- Fixed body of a subsea hydraulic wrist: holds the roll motor and an oil transfer sleeve in line, and bolts to the arm. 60 a year.
- Datum: rear face and roll axis; y across, z up.
- Motor, from the rear: 60 mm across, 114 long, front face at 120 mm. Pilot 31.5 mm, three M6 on a 45 mm circle; 60 Nm.
- Sleeve, from the front: 56 mm across, 57 mm deep from the front face at 203 mm. Its two oil grooves lie at 190 and 163 mm.
- Grip oil enters at the rear at y ±31.5, z −21.5 through 11.2 mm tubes; 210 bar proof.
- End pieces: four M6 screws each at y ±30.5, z ±35. The rear one has a 62 mm spigot. The front one centres on the sleeve's 60 mm flange, which stands out of the front face, and holds in the 11.2 mm plugs that close the grip oil's passages there.
- Arm, underneath: four M8 on a 40 mm square and an 8 mm dowel, centred at 156 mm.
- Envelope 90 mm square. Seawater outside, oil inside; light weight matters.

The body has to be light and hold high-pressure oil, so it is milled from 6061-T6 and black anodised. An 80 mm square leaves corners outside the round bores for passages and screws.

A 62 mm bore takes the motor from behind, up to a 7 mm cross wall with its pilot hole. The 56 mm front bore clears the motor screws' heads, which reach 55 mm across, so they go in from the front. Sleeve seat and pilot are turned in one chucking to stay in line.

The passages are 10.5 mm, wide enough for a drill to reach the middle. Undercuts 4 mm wide join them to the sleeve bore. The thinnest wall, 1.5 mm between tube seat and motor bore, sees about 21 × 5.6 / 1.5 = 78 MPa at proof. The bore is eased at the undercuts so that O-rings pass uncut.

End screws pull on cross dowels set 9.5 mm in, not on aluminium threads.

CAD program (CadQuery, mm):

```python
"""Housing.

z runs forward along the roll axis from the rear face; x is across and y up, the brief's y and z.
X_ names are stations along the same axis, counted from a point 214 mm ahead of the rear face.
"""

import math
import cadquery as cq

LEAD = 0.5  # lead-in chamfer
TAP_DRILL = {6: 5, 8: 6.8}
M6_CLEAR = 6.6
WIDTH, EDGE, SEAM = 80, 3, 0.4
HOUSING_L = 203
FLANGE_T = 11
X_FRONT = -FLANGE_T
X_REAR = X_FRONT - HOUSING_L
TIE_Y, TIE_Z, TIE_DEPTH = 30.5, 35, 17  # the screws only pull, on cross dowels; spigots carry the shear
TIES = [(a * TIE_Y, b * TIE_Z) for a, b in ((-1, 1), (1, 1), (1, -1), (-1, -1))]
DOWEL_D = 10
DOWEL_L = 10
DOWEL_IN = 9.5
X_DOWELS = (X_FRONT - DOWEL_IN, X_REAR + DOWEL_IN)
X_LASH = (-172.5, -85)
LASH_D, LASH_DEPTH, LASH_SIDE_D, LASH_SIDE_Z = 8.5, 10, 6, 33.5
X_MOUNT, MOUNT_PITCH, MOUNT_THREAD, MOUNT_DRILL = -58, 40, 12, 15  # four M8 to the host arm
MOUNT_PIN_D, MOUNT_PIN_DEPTH = 8, 8  # seat of an ISO 2338 dowel of the host arm
MOUNTS = [(X_MOUNT + a * MOUNT_PITCH / 2, b * MOUNT_PITCH / 2) for a in (-1, 1) for b in (-1, 1)]
CAVITY_D = 62
CAVITY_L = 120
WALL_T = 7
RING_LEAD = 0.7
PILOT_D = 31.5
MOTOR_PCD = 45
WALL_DRAIN_D, WALL_DRAIN_AT, WALL_DRAIN_DEPTH = 12, (0, -24.8), WALL_T + 0.5  # lets case oil past the motor's rim
X_MOTOR = X_REAR + CAVITY_L
X_WALL = X_MOTOR + WALL_T
MOTOR_SCREWS = [(MOTOR_PCD / 2 * math.cos(math.radians(a)), MOTOR_PCD / 2 * math.sin(math.radians(a))) for a in (90, 210, 330)]
GRIP_PORTS = [(-31.5, -21.5), (31.5, -21.5)]  # shut, open
PASSAGE_D = 10.5  # as wide as a drill must be to reach the middle of the housing
TUBE_D = 11.2
SOCKET_L = 6.5
X_UNDERCUTS, UNDERCUT_D, UNDERCUT_W, UNDERCUT_R = (-25, -51), 32, 4, 19  # join the passages to the sleeve
EASED_D, EASED_W, EASED_RAMP = 57.4, 6, 2  # the O-rings pass the undercuts without touching their edges
UNDERCUTS = [(y * UNDERCUT_R / math.hypot(y, z), z * UNDERCUT_R / math.hypot(y, z), x) for (y, z), x in zip(GRIP_PORTS, X_UNDERCUTS)]
SLEEVE_D = 56


def hole(d, start, end, lead=LEAD):
    return [(d + 2 * lead, start), (d, start + lead), (d, end - lead), (d + 2 * lead, end)]


def half_section(outside):
    inside = [(0, outside[0][1]), (0, outside[-1][1])]
    return [(d / 2, z) for d, z in outside + inside[::-1]]


def facing(point, x_dir, outward):
    """The workplane on which holes start."""
    return cq.Workplane(cq.Plane(origin=point, xDir=x_dir, normal=outward))


WALL_AT = X_WALL - X_REAR
HOUSING_CAVITY = [*hole(CAVITY_D, 0, CAVITY_L, RING_LEAD)[:2], (CAVITY_D, CAVITY_L)]
HOUSING_PILOT = [*hole(PILOT_D, CAVITY_L, WALL_AT)[:2], (PILOT_D, WALL_AT)]
HOUSING_SEAT = [(SLEEVE_D, WALL_AT), (SLEEVE_D, HOUSING_L - EASED_RAMP), (SLEEVE_D + 2 * RING_LEAD, HOUSING_L)]
HOUSING_EASINGS = [
    [(d, x - X_REAR + dz) for d, dz in ((SLEEVE_D, -EASED_W / 2 - EASED_RAMP), (EASED_D, -EASED_W / 2), (EASED_D, EASED_W / 2), (SLEEVE_D, EASED_W / 2 + EASED_RAMP))]
    for x in sorted(X_UNDERCUTS)]

half = WIDTH / 2
housing = (
    cq.Workplane("XY")
    .rect(WIDTH, WIDTH)
    .extrude(HOUSING_L)
    .edges("|Z")
    .chamfer(EDGE)
    .faces("<Z or >Z")
    .edges()
    .chamfer(SEAM)
)
bore = (
    cq.Workplane("XZ")
    .polyline(half_section(HOUSING_CAVITY + HOUSING_PILOT + HOUSING_SEAT[:1] + sum(HOUSING_EASINGS, []) + HOUSING_SEAT[1:]))
    .close()
    .revolve(360, (0, 0, 0), (0, 1, 0))
)
housing = housing.cut(bore)

# the ports and ties lie symmetrically about x = 0, so both ends share their points
for z, way in ((0, -1), (HOUSING_L, 1)):
    end = facing((0, 0, z), (way, 0, 0), (0, 0, way))
    housing = housing.copyWorkplane(end).pushPoints(TIES).hole(M6_CLEAR, TIE_DEPTH)
    housing = housing.copyWorkplane(end).pushPoints(GRIP_PORTS).cskHole(TUBE_D, TUBE_D + 2 * LEAD, 90, SOCKET_L)

passages = cq.Workplane("XY").pushPoints(GRIP_PORTS).circle(PASSAGE_D / 2).extrude(HOUSING_L)
housing = housing.cut(passages)
for u, v, x in UNDERCUTS:
    undercut = cq.Workplane("XY", origin=(u, v, x - X_REAR)).circle(UNDERCUT_D / 2).extrude(UNDERCUT_W / 2, both=True)
    housing = housing.cut(undercut)

# on the long sides the local x is the station along the roll axis
for side in (-1, 1):
    level = facing((0, side * half, -X_REAR), (0, 0, 1), (0, side, 0))
    upright = facing((side * half, 0, -X_REAR), (0, 0, 1), (side, 0, 0))
    housing = (
        housing.copyWorkplane(level)
        .pushPoints([(x, a * TIE_Y) for x in X_DOWELS for a in (-1, 1)])
        .cskHole(DOWEL_D, DOWEL_D + 2 * 0.3, 90, DOWEL_L)
    )
    housing = (
        housing.copyWorkplane(level)
        .pushPoints([(x, a * TIE_Y) for x in X_LASH for a in (-1, 1)])
        .hole(LASH_D, LASH_DEPTH)
    )
    housing = (
        housing.copyWorkplane(upright)
        .pushPoints([(x, b * LASH_SIDE_Z) for x in X_LASH for b in (-1, 1)])
        .hole(LASH_SIDE_D, half - TIE_Y)
    )

underside = facing((0, -half, -X_REAR), (0, 0, 1), (0, -1, 0))
housing = housing.copyWorkplane(underside).pushPoints(MOUNTS).hole(8, MOUNT_THREAD)
housing = housing.copyWorkplane(underside).pushPoints(MOUNTS).hole(TAP_DRILL[8], MOUNT_DRILL)
housing = (
    housing.copyWorkplane(underside)
    .pushPoints([(X_MOUNT, 0)])
    .cskHole(MOUNT_PIN_D, MOUNT_PIN_D + 2 * LEAD, 90, MOUNT_PIN_DEPTH)
)

motor_holes = cq.Workplane("XY", origin=(0, 0, CAVITY_L)).pushPoints(MOTOR_SCREWS).circle(M6_CLEAR / 2).extrude(WALL_T)
drain = cq.Workplane("XY", origin=(*WALL_DRAIN_AT, CAVITY_L)).circle(WALL_DRAIN_D / 2).extrude(WALL_DRAIN_DEPTH)
housing = housing.cut(motor_holes).cut(drain)

result = housing
```
